Each end of a mobile X-ray unit's arm, a 40 mm square steel tube, turns on a 16 mm pin through a hub. The pin runs in two bushes, 18 mm outside and 15 mm long, under up to 4.5 kN. The hub stands in a fork 50 mm wide at the main pivot and 50.6 mm at the tip, with 2 mm friction washers of 44 mm diameter against its faces; clamped at the tip, these must hold up to 48 N m. At the main pivot one washer is left out, and two disc springs of 31.5 mm with a pressure ring, 5.2 mm thick together, go between hub and fork. The same piece should serve both ends: 400 a year.

One hub for both ends means one set-up and no mix-ups at the welding bench. It is turned from S235 bar, 44 mm in diameter like the washers, and welded into the arm. The 18 mm bore is reamed afterwards, since welding distorts it.

The length is 46 mm. At the tip, two 2 mm washers make that 50 mm, which enters the 50.6 mm fork. At the main pivot, one washer makes it 48 mm, and the pressure ring, which stands 0.7 mm out of its recess, has room in the 2 mm that are left.

Each face has a recess 32 mm wide and 4.5 mm deep. At the main pivot it houses the disc springs and most of the ring. At the tip it makes only the rim rub, on average about 3.5 mm further out than a full face would, so the same clamping force holds about a fifth more torque. Below the recesses 37 mm of bore remain, enough for two 15 mm bushes with a gap between them.

CAD program (FreeCAD, mm):

```python
"""Arm hub."""

import FreeCAD as App
import Part
from FreeCAD import Vector

FORK_GAP = 50
PIVOT_D = 16
HUB_D = 44
FRICTION_T = 2
HUB_L = FORK_GAP - 2 * FRICTION_T
HUB_RECESS = (32, 4.5)

recess_d, recess_depth = HUB_RECESS

hub = Part.makeCylinder(HUB_D / 2, HUB_L)
bore = Part.makeCylinder((PIVOT_D + 2) / 2, HUB_L)
recesses = [
    Part.makeCylinder(recess_d / 2, recess_depth, Vector(0, 0, z))
    for z in (0, HUB_L - recess_depth)
]

result = hub.cut(bore)
for recess in recesses:
    result = result.cut(recess)

Part.show(result)
```
